The wall faces the forks at the rear of a pallet truck's body and closes the curved housing, while the fork frame rises through it. 300 a year, painted steel surroundings, no load beyond knocks.

y is from the centre line, z from the floor.

- Housing: 3 mm steel sheet, outside at y ±402 up to z 300, then curving in at 750 radius through 31°, and after 8 mm of straight round 50 mm shoulders to a flat top at z 717.
- Below z 190 a skirt takes over, with inner faces at y ±395.6. The truck's underside is at z 28.
- Frame plates behind the wall have M6 threads at y ±382, z 70 and 150.
- The fork frame, at its highest, fills y ±344 to z 289, ±315 to z 435 and ±211 to z 613. Keep 25 mm from it everywhere, so that no finger is trapped. Not counted is its load guard, a plate that reaches y ±344 and, raised, z 765; it stays on the forks' side of the wall, at least 32 mm away.
- A loudspeaker, 66 square with M4 threads on a 53 square, must sound toward the rear.

Only knocks load this wall, so 3 mm S235 will do, laser-cut flat. Its edge follows the inside of the housing, to which it is welded, and the wall in turn holds the housing's curve. Below the housing it narrows to y ±394.6 to slip between the skirt's sides, and ends at z 32.

The opening is open at the bottom and steps in as the fork frame does: ±369 to z 315, ±341 to z 462 and ±240 to z 645. Each step leaves at least 25 mm beside and above the raised frame. One wide opening would also clear it, but would leave no room for the speaker and show more of the inside.

The four fixing holes are 7.6 for M6 screws, because welding moves the threads behind them. The speaker sits on the right at y 298, z 540, where the sheet is wide enough. Five slots of 40 × 4.5 let the sound out. The raised load guard covers them, so the sound then leaves round its edge.

The part in OpenSCAD (millimetres):

```openscad
// Rear wall.

$fn = 96;

T3 = 3.04;
T6 = 6.35;
CLEAR_4 = 4.5;  // clearance holes, ISO 273 medium
CLEAR_6 = 6.6;
SIDES = [-1, 1];  // right, left
BODY_HALF = 402;
GROUND_GAP = 28;
SKIRT_TOP = 190;
ROLL_FLAT = 8;  // straight between two rolled arcs
SEAM = 0.5;
SIDE_KNEE = 300;
SIDE_R = 750;
SIDE_ARC = 31;
SHOULDER_R = 50;
SHOULDER_Y = BODY_HALF - SIDE_R * (1 - cos(SIDE_ARC)) - ROLL_FLAT * sin(SIDE_ARC) - SHOULDER_R * cos(SIDE_ARC);
SHOULDER_Z = SIDE_KNEE + SIDE_R * sin(SIDE_ARC) + ROLL_FLAT * cos(SIDE_ARC) - SHOULDER_R * sin(SIDE_ARC);
ARCH = [[369, 315], [341, 462], [240, 645]];  // half width and height of each step of the opening, a finger's 25 clear of the fork frame at every lift
ARCH_R = 10;
WALL_SCREWS = [[382, 70], [382, 150]];  // y and z
SPEAKER_AT = [-298, 540];
SPEAKER_PITCH = 53;

foot = GROUND_GAP + 4;
foot_r = 4;

function arc(radius, from, to, centre, n = 60) =
    [for (k = [0:n]) let (a = from + (to - from) * k / n) centre + radius * [cos(a), sin(a)]];

// The corners, and back through their mirror images.
function both_sides(corners) =
    concat(corners, [for (i = [len(corners) - 1:-1:0]) [-corners[i][0], corners[i][1]]]);

module housing() {
    polygon(both_sides(concat(
        [[BODY_HALF - T3, SKIRT_TOP + SEAM]],
        arc(SIDE_R - T3, 0, SIDE_ARC, [BODY_HALF - SIDE_R, SIDE_KNEE]),
        arc(SHOULDER_R - T3, SIDE_ARC, 90, [SHOULDER_Y, SHOULDER_Z])
    )));
}

module skirt() {
    half = BODY_HALF - T6 - 1;
    hull() {
        for (s = SIDES)
            translate([s * (half - foot_r), foot + foot_r]) circle(foot_r);
        translate([-half, foot + foot_r])
            square([2 * half, SKIRT_TOP + 10 - foot - foot_r]);
    }
}

module arch() {
    steps = [for (i = [0:len(ARCH) - 1], z = [i == 0 ? 0 : ARCH[i - 1][1], ARCH[i][1]]) [ARCH[i][0], z]];
    offset(r = ARCH_R) offset(delta = -ARCH_R)  // outer corners
        offset(r = -ARCH_R) offset(delta = ARCH_R)  // inner corners
            polygon(both_sides(steps));
}

module slot(length, width) {
    hull()
        for (s = SIDES)
            translate([s * (length - width) / 2, 0]) circle(d = width);
}

module speaker_holes() {
    for (a = SIDES, b = SIDES)
        translate([a, b] * SPEAKER_PITCH / 2) circle(d = CLEAR_4);
    for (k = [-2:2])
        translate([0, 9 * k]) slot(40, 4.5);
}

rotate([90, 0, 90])
    linear_extrude(T3)
        difference() {
            union() {
                housing();
                skirt();
            }
            arch();
            for (p = WALL_SCREWS, s = SIDES)
                translate([s * p[0], p[1]]) circle(d = CLEAR_6 + 1);
            translate(SPEAKER_AT) speaker_holes();
        }
```
